When a robot vacuum docks, its bin is sucked empty through a port in its floor. This seal closes the joint between bin and chassis. Positions are from the port's centre.

- Chassis deck: flat, with an opening of 46 x 21 mm, corners 6.5 mm. The seal stays on the deck.
- The bin's flat underside rests on ribs 2 mm above the deck. It is lifted out often. Empty, it weighs about 0.8 N; a lid of about 1.3 N presses on it, held down by four magnets of about 5 N each. The same push squeezes a second foam seal, 620 mm² at the bin's inlet, by nearly a third.
- A rubber flap, 43 x 19.6 mm and 1.5 mm thick, hangs under the bin inside the seal and must swing down freely.
- The bin's flat area ends 17 mm ahead; the ribs stand 39 mm to either side.
- Pressure difference: up to 20 kPa for some seconds; dust, some damp.
- 300,000 a year.

Only the bin, its light lid and the lid's four magnets close this joint, with about 22 N in all, so the seal must give way easily. Soft foam does; solid rubber would hold the bin off its ribs. A flat ring cut from sheet on a steel-rule die needs no mould.

The foam is 3 mm thick in a 2 mm gap. One millimetre of squeeze covers the scatter of two moulded parts and still lets the bin reach its ribs, provided that the foam presses back with no more than 10 kPa when squeezed by a third. This ring's 540 mm² and the inlet seal's 620 mm² then take 11.6 N of the 22 N; the weight of bin and lid alone, 2.1 N, would not do. Soft EPDM foam with half-closed cells is sold in that range. It takes up little damp, and the little air that it lets through is lost in the dock's stream.

The hole repeats the deck's opening, 46 x 21 mm, so no foam stands in the air stream to catch dirt. The hanging flap then has 1.5 mm at each end and 0.7 mm along each side. The ring is 4 mm wide all round, 54 x 29 mm outside. That is enough width to bond to the deck, and it stays within the bin's flat area, which it would leave at 17 mm ahead; it ends at 14.5.

The part in CadQuery (millimetres):

```python
"""Port gasket."""

import cadquery as cq

PORT_SIZE = (51, 26)
PORT_BORE = (PORT_SIZE[0] - 5, PORT_SIZE[1] - 5, 6.5)

# outside and inside: width, height, corner; then the thickness
outside, inside, thickness = (PORT_BORE[0] + 8, PORT_BORE[1] + 8, 10.5), PORT_BORE, 3


def box(w, h, r):
    return cq.Workplane("XY").rect(w, h).extrude(thickness).edges("|Z").fillet(r)


result = box(*outside).cut(box(*inside))
```
